- Closes the hydraulic bay of a low carrier; fitters take it off for service.
- The bay is 400 x 2,176 mm inside, with two corners cut off by 92 x 92 mm. Datum: the bay's middle.
- It rests on 2 mm spacers, one at each screw, on a ledge whose face is 8 mm below the deck. The ledge leaves a clear span of 330 mm.
- A 3 mm foam gasket lies on the ledge, round the spacers; the lid squeezes it to 2 mm, which keeps splashes out.
- The ledge has M6 threads at ±181 mm lengthwise and 0, ±465 and ±930 mm across.
- Long loads pass just over the deck, so nothing may stand above it.
- Two bought flush handles, 190 x 34 mm, fit from below.
- A person (1,000 N) may step on it. Splashing water, oil.
- 20 a year.

Eight millimetres less the 2 mm spacers leaves 6 mm for a lid that ends flush. Is that enough for a person? The worst place is a long edge, midway between spacers 465 mm apart: 1,000 N on 200 mm of width bends S355 plate there to about 97 MPa. No ribs are needed, which keeps the underside clear.

The lid follows the bay's outline with a 2 mm gap all round, so it drops in without jamming on paint. It is laser-cut. Its ten holes are countersunk; an M6 countersunk head is 3.7 mm deep and disappears in the plate.

At about 40 kg it takes two people. The handle openings are therefore near the ends, 1,015 mm either side of the middle. The edges of outline and handle openings are broken by 0.4 mm, because this plate is handled at every service.

CAD program (FreeCAD, mm):

```python
"""Pump lid. x and y are measured from the vehicle's middle, so the bay's middle lies at x = 1990, y = 0; z = 0 is the lid's underside."""

import math
import FreeCAD as App
import Part
from FreeCAD import Vector

LENGTH, WIDTH, CORNER = 4400, 2200, 100
BAY_X = 1790
SIDE_T = 12
END_T = 10
INSIDE_Y = WIDTH / 2 - SIDE_T
INSIDE_X = LENGTH / 2 - END_T
EDGE_BREAK = 0.4  # ground off the cut edges that a hand meets, before painting
LID_T = 6
LID_GAP = 2
LID_SCREWS = [(x, y) for x in (BAY_X + 19, INSIDE_X - 19) for y in (-930, -465, 0, 465, 930)]
HANDLE, HANDLE_X, HANDLE_Y = (190, 34, 18), 1972, 1015  # the handles lie under the deck's face, clear of a long load
METRIC = {3: (0.5, 3.4, 5.5, 2.5), 4: (0.7, 4.5, 7, 3), 5: (0.8, 5.5, 8.5, 4), 6: (1, 6.6, 10, 5), 8: (1.25, 9, 13, 6),
          10: (1.5, 11, 16, 8), 12: (1.75, 13.5, 18, 10), 16: (2, 17.5, 24, 14)}


def holes(shape, z, points, diameter, depth, mouth=0):
    """Holes from a face at height z downward; mouth is the diameter of a 90 degree countersink or lead-in."""
    for x, y in points:
        tool = Part.makeCylinder(diameter / 2, depth, Vector(x, y, z - depth))
        if mouth:
            sink = (mouth - diameter) / 2
            tool = tool.fuse(Part.makeCone(diameter / 2, mouth / 2, sink, Vector(x, y, z - sink)))
        shape = shape.cut(tool)
    return shape


def countersunk(shape, z, points, size, depth):
    return holes(shape, z, points, METRIC[size][1], depth, 2.24 * size)


def bay_outline(inset):
    """An end bay in plan, inset from its walls."""
    x0, x1, y = BAY_X + inset, INSIDE_X - inset, INSIDE_Y - inset
    across = (LENGTH + WIDTH) / 2 - CORNER - (END_T + inset) * math.sqrt(2)
    points = [(x0, -y), (across - y, -y), (x1, x1 - across), (x1, across - x1), (across - y, y), (x0, y)]
    return Part.Face(Part.makePolygon([Vector(px, py, 0) for px, py in points + points[:1]]))


cover = bay_outline(LID_GAP).extrude(Vector(0, 0, LID_T))
for y in (-HANDLE_Y, HANDLE_Y):
    opening = Part.makeBox(HANDLE[0], HANDLE[1], LID_T, Vector(HANDLE_X - HANDLE[0] / 2, y - HANDLE[1] / 2, 0))
    upright = [e for e in opening.Edges if abs(e.CenterOfMass.z - LID_T / 2) < 0.01]
    cover = cover.cut(opening.makeFillet(4, upright))

# the edges of the top and the underside
rims = [e for e in cover.Edges if abs(e.CenterOfMass.z - LID_T / 2) > 0.01]
cover = cover.makeChamfer(EDGE_BREAK, rims)
cover = countersunk(cover, LID_T, LID_SCREWS, 6, LID_T)

result = cover
Part.show(result)
```
